- Carries 2 litres of water under a drone, filled from a jug. 2 a year.
- Datum: centre of the joint with a separate sump below, y rearward.
- Sump: flange 112 x 160, M4 screws from below at x = ±50, ±16.7 and y = ±74, ±37, 0, round the edge only; its O-ring runs 12 in from the edge.
- Hanger: M4 screws into upright faces at y = ±80, x = ±43, 122 up.
- Front face: two M3 screws at x = −20 and 31, 105 up. Rear face: an M4 cable clip at x = −43, 39 up.
- Filler collar, 34 across and 28 high, takes a 28 mm neck 10 deep. Its mouth looks up at y = 195, 173 up. Its cap is 36 across and is turned by hand.
- The frame's underside is 169 up and ends at y = 155; air slots and battery plugs there must stay dry.
- Load: 400 N at 15 g. Sloshing must not upset the flight.

The neck, bosses and baffles belong in one watertight piece, and two a year don't pay for a mould. So it is printed from PA12 powder. Bare printed walls weep, so it is dipped in epoxy; the open underside lets powder out and the coat in, and later a brush.

Walls are 3 mm. The straight part holds 106 x 154 x 123 mm = 2.0 litres, and the parts below it make up for the baffles and the air on top. At the joint the wall thickens inward to a 16 mm flange for screws and O-ring, with a slope above it. All inserts sit in blind bosses, so no screw can leak.

A 2 mm baffle with nine 16 mm holes slows the water fore and aft, and is open above and below so that the tank fills and drains. But a drone rolls as readily as it pitches, and this baffle alone would let the water run sideways over the full 106 mm. So a second 2 mm baffle stands lengthwise from wall to wall at x = 16, where it clears the neck and the first one's holes, and parts the width into 68 and 36 mm. It is as high as the first, has twelve 16 mm holes and adds about 25 g.

The neck, 22 mm inside, climbs 7 degrees to clear the frame and then turns upright, with a gusset under it. A scoop round its mouth is high toward the frame and open behind, so spills run off rearward. The flanks carry a honeycomb 1 mm deep, which leaves 2 mm of wall.

The part in CadQuery (millimetres):

```python
"""Tank. Open below, for its powder, its sealing coat and cleaning. Origin under the sump, on the centre line. With 2 litres in it, water shows in the neck."""

from math import cos, pi, radians, sin, sqrt, tan
import cadquery as cq

SIDES = (-1, 1)
M3, M4 = 3, 4
INSERT_L = {M3: 5, M4: 6}  # heat-set inserts, in holes 1 mm over the thread and 3 mm deeper
TANK, TANK_Y, TANK_Z, TANK_T, TANK_R = (112, 160), -5, 207, 3, 8
TANK_H = 160
FUNNEL_H = 16
FLANGE_T = 6
FLANGE_W = 16
FLANGE_SCREW_IN = 6
FLANGE_GRID = (4, 5)
FLARE_H = 12
GROOVE_IN = 12
GROOVE_R = 11
SEAM_Z = FUNNEL_H + FLANGE_T
CELL_R, CELL_PITCH, CELL_DEEP, CELL_Z, CELL_ROWS = 8, 17, 1, 257, 6  # honeycomb on the tank's flanks, over a plain band
CREASE_Z, CREASE_W, CREASE_DEEP = 330, 1.5, 0.6  # line across the tank's front
HANGER_LEG_X = 43
HANGER_SCREW_Z = 351
FILLER_Z, FILLER_SLOPE, FILLER_Y, FILLER_TOP, FILLER_BEND, FILLER_D, FILLER_BORE = 343, 7, 190, 402, 18, 28, 22
COLLAR_D = 34
COLLAR_H = 28
COLLAR_SOCKET = 10
GUARD_R, GUARD_T, GUARD_H, GUARD_LIP, GUARD_FLOOR, GUARD_FALL, GUARD_PLAY = 35, 2, 34, 2, -5, 6, 0.5  # heights from the filler's mouth
HEAD_Z = 322
HEAD_SCREWS = [(-20, 12), (31, 12)]
CLIP_Z = 268


def tank_plan(inset):
    """Near the outside its corners follow the tank's, further in the O-ring's."""
    r = TANK_R - inset if inset < TANK_R else GROOVE_R + GROOVE_IN - inset
    return cq.Sketch().rect(TANK[0] - 2 * inset, TANK[1] - 2 * inset).vertices().fillet(r)


def tank_block(inset, z, height):
    return cq.Workplane("XY", origin=(0, 0, z)).placeSketch(tank_plan(inset)).extrude(height)


def filler_neck(d):
    """Climbs from the tank's back to behind the frame's edge, and turns upright there."""
    start, y = TANK[1] / 2, FILLER_Y - TANK_Y
    angle = radians(FILLER_SLOPE)
    dy, dz = cos(angle), sin(angle)
    root = (start - 2 * TANK_T * dy, FILLER_Z - TANK_Z - 2 * TANK_T * dz)
    corner_z = FILLER_Z - TANK_Z + (y - start) * tan(angle)
    bend = FILLER_BEND * tan((pi / 2 - angle) / 2)  # from the corner to the arc's ends
    way = (
        cq.Workplane("YZ")
        .moveTo(*root)
        .lineTo(y - bend * dy, corner_z - bend * dz)
        .tangentArcPoint((y, corner_z + bend), relative=False)
        .lineTo(y, FILLER_TOP - COLLAR_H + COLLAR_SOCKET - TANK_Z)
        .wire()
    )
    return cq.Workplane(cq.Plane((0, *root), (1, 0, 0), (0, dy, dz))).circle(d / 2).sweep(way)


def guard_block(inset):
    """Round toward the frame, square and open behind."""
    r = GUARD_R - inset
    return (
        cq.Workplane("XY")
        .moveTo(-r, GUARD_R)
        .lineTo(-r, 0)
        .threePointArc((0, -r), (r, 0))
        .lineTo(r, GUARD_R)
        .close()
        .extrude(GUARD_H, both=True)
    )


def above_floor(offset):
    return (
        cq.Workplane("XY")
        .transformed(rotate=(-GUARD_FALL, 0, 0))
        .workplane(offset=GUARD_FLOOR + offset)
        .rect(4 * GUARD_R, 4 * GUARD_R)
        .extrude(2 * GUARD_H)
    )


def splash_guard():
    """A scoop round the filler, whose mouth is the origin. Its high side screens the rear wall and the packs' plugs, and its floor sheds what is spilt behind the aircraft.
    The collar is bedded in its cup; fingers have 15 round the cap."""
    cup = COLLAR_D / 2 + GUARD_PLAY
    cup_wall = (
        cq.Workplane("XY", origin=(0, 0, GUARD_FLOOR - GUARD_T))
        .circle(cup + GUARD_T)
        .extrude(-(COLLAR_H + GUARD_FLOOR + GUARD_T))
    )
    slant = (
        cq.Workplane("YZ")
        .polyline([(0, GUARD_H), (GUARD_R, GUARD_LIP), (GUARD_R, GUARD_H)])
        .close()
        .extrude(GUARD_R, both=True)
    )
    socket = cq.Workplane("XY", origin=(0, 0, -COLLAR_H - GUARD_PLAY)).circle(cup).extrude(COLLAR_H)
    return (
        guard_block(0)
        .intersect(above_floor(-GUARD_T))
        .union(cup_wall)
        .cut(slant)
        .cut(guard_block(GUARD_T).intersect(above_floor(0)))
        .cut(socket)
    )


def drill(body, places, d, deep):
    for plane, points in places:
        body = body.cut(cq.Workplane(plane).pushPoints(points).circle(d / 2).extrude(-deep))
    return body


FRONT = cq.Plane((0, -TANK[1] / 2, 0), (1, 0, 0), (0, -1, 0))
REAR = cq.Plane((0, TANK[1] / 2, 0), (-1, 0, 0), (0, 1, 0))
SEAM = cq.Plane((0, 0, SEAM_Z), (1, 0, 0), (0, 0, -1))
CLIP_SEAT = (HANGER_LEG_X, CLIP_Z - TANK_Z)
HANGER_SCREWS = [(s * HANGER_LEG_X, HANGER_SCREW_Z - TANK_Z) for s in SIDES]
TANK_M4 = [(FRONT, HANGER_SCREWS), (REAR, HANGER_SCREWS + [CLIP_SEAT])]
TANK_M3 = [(FRONT, [(x, HEAD_Z + z - TANK_Z) for x, z in HEAD_SCREWS])]
FLANGE_XS, FLANGE_YS = ([(size - 2 * FLANGE_SCREW_IN) * (k / (count - 1) - 0.5) for k in range(count)] for size, count in zip(TANK, FLANGE_GRID))
FLANGE_SCREWS = [(x, y) for x in FLANGE_XS for y in FLANGE_YS if x in (FLANGE_XS[0], FLANGE_XS[-1]) or y in (FLANGE_YS[0], FLANGE_YS[-1])]
SEAM_M4 = [(SEAM, FLANGE_SCREWS)]

cells = [((column - 4) * CELL_PITCH * sqrt(3) / 2, CELL_Z - TANK_Z + (row + column % 2 / 2) * CELL_PITCH) for column in range(9) for row in range(CELL_ROWS - column % 2)]
flare, back, under = SEAM_Z + FLARE_H, TANK[1] / 2, FILLER_Z - TANK_Z - FILLER_BORE / 2

room = (
    cq.Workplane("XY", origin=(0, 0, SEAM_Z + TANK_T))
    .placeSketch(tank_plan(FLANGE_W), tank_plan(TANK_T).moved(cq.Location((0, 0, FLARE_H - TANK_T))))
    .loft()
    .union(tank_block(FLANGE_W, SEAM_Z, TANK_T))
    .union(tank_block(TANK_T, flare, TANK_H - TANK_T - flare))
)
# baffle, open at the floor and the roof
baffle = (
    cq.Workplane("XZ", origin=(0, -25, TANK_H / 2 + 15))
    .rect(TANK[0], TANK_H - 60)
    .rarray(32, 32, 3, 3)
    .circle(8)
    .extrude(2)
)
# lengthwise baffle, between the neck and the first one's holes
long_baffle = (
    cq.Workplane("YZ", origin=(15, 0, TANK_H / 2 + 15))
    .rect(TANK[1], TANK_H - 60)
    .center(6, 0)  # its holes lie clear of the first baffle
    .rarray(32, 32, 4, 3)
    .circle(8)
    .extrude(2)
)
room = room.cut(baffle).cut(long_baffle)
room = drill(room, TANK_M4 + TANK_M3 + SEAM_M4, 2 * 5.2, 11.5)  # blind bosses

crease = cq.Workplane(FRONT).center(0, CREASE_Z - TANK_Z).rect(TANK[0], CREASE_W).extrude(-CREASE_DEEP)
# gusset under the neck
gusset = (
    cq.Workplane("YZ")
    .polyline([(back, under - 35), (back + 50, under + 5), (back, under)])
    .close()
    .extrude(TANK_T / 2, both=True)
)
tank = (
    tank_block(0, SEAM_Z, TANK_H - SEAM_Z)
    .faces(">Z")
    .edges()
    .chamfer(2)
    .cut(crease)
    .union(filler_neck(FILLER_D))
    .union(splash_guard().translate((0, FILLER_Y - TANK_Y, FILLER_TOP - TANK_Z)))
    .union(gusset)
    .cut(room)
    .cut(filler_neck(FILLER_BORE))
)
for side in SIDES:
    tank = tank.cut(
        cq.Workplane("YZ", origin=(side * TANK[0] / 2, 0, 0))
        .pushPoints(cells)
        .polygon(6, 2 * CELL_R)
        .extrude(-side * CELL_DEEP)
    )
for thread, places in ((M4, TANK_M4 + SEAM_M4), (M3, TANK_M3)):
    tank = drill(tank, places, thread + 1, INSERT_L[thread] + 3)

result = tank
```
